At the top of each of two posts that carry a towing model, one flat member must tie the post and its two braces to the carriage; two are needed a year. Take the post's axis as x 0, y 0, and the member's underside as z 0.

An aluminium bracket flange, x 30 to 90 and 80 mm wide, supports it from below. Two 20 mm aluminium braces rise to it at x 300, y ±250, and both joints are permanent. A carriage cross member above takes M10 bolts, and its position along x can be adjusted. In an emergency stop each brace pushes or pulls with about 1.4 kN vertically. The place is just above the water, and people handle the edges.

Bracket and braces are aluminium and joined for good, so I weld to a plate of 6061. Laser cutting 15 mm plate gives the whole V in one piece: two arms, 32 mm wide, from the middle of the bracket out over the brace tops.

Each arm runs 30 mm past its brace to an 11 mm hole. The short distance keeps bending low while leaving room for the bolt head. If the bolt acted only as a pin, the moment would be 1,400 × 30 × 347 / 377 = 39 N m, or 32 MPa in a section of 32 × 15² / 6 = 1,200 mm³. The tips must be bolted tight and flat under the cross member, which relieves that spot, and the joint proof-loaded before use.

A tight tip moves the moment to the bolt, though: 1,400 × 30 × 347 × (377 + 347) / (2 × 377²) = 37 N m. Across the hole the section is only (32 − 11) × 15² / 6 = 788 mm³, which makes 47 MPa, and so near the weld 6061 yields at some 80 to 105 MPa. That sets the thickness: 8 mm plate would yield, with 166 MPa at the hole, or 113 MPa at the brace if the bolt acted only as a pin. The cross member sits 15 mm above the bracket.

All edges are broken by 0.5 mm on both faces for the hands, and the piece is painted after welding.

The part in CadQuery (millimetres):

```python
"""Yoke."""

import math

import cadquery as cq

STRUT_W = 40
BRACE_TOP = (300, 250)
BRACKET = (60, 80, 10)
BRACE_PAD = (50, 25, 10)
YOKE_W, YOKE_T, YOKE_TIP = 32, 15, 30  # 8 mm plate would yield at the bolt holes, so near the welds
EDGE_BREAK = 0.5  # on all edges of both faces, for the hands
CLEARANCE = {3: 3.4, 4: 4.5, 5: 5.5, 6: 6.6, 8: 9, 10: 11}
BRACKET_X = STRUT_W / 2 + BRACE_PAD[2]

root = cq.Vector(BRACKET_X + BRACKET[0] / 2, 0, 0)

yoke = cq.Workplane("XY")
tips = []
for side in (1, -1):
    brace = cq.Vector(BRACE_TOP[0], side * BRACE_TOP[1], 0)
    tip = brace + (brace - root).normalized() * YOKE_TIP
    arm = tip - root
    middle = (root + tip) * 0.5
    yoke = yoke.union(
        cq.Workplane("XY")
        .center(middle.x, middle.y)
        .slot2D(arm.Length + YOKE_W, YOKE_W, math.degrees(math.atan2(arm.y, arm.x)))
        .extrude(YOKE_T)
    )
    tips.append((tip.x, tip.y))

bolt_holes = cq.Workplane("XY").pushPoints(tips).circle(CLEARANCE[10] / 2).extrude(YOKE_T)
yoke = yoke.cut(bolt_holes)
yoke = yoke.faces("|Z").edges().chamfer(EDGE_BREAK)

result = yoke
```
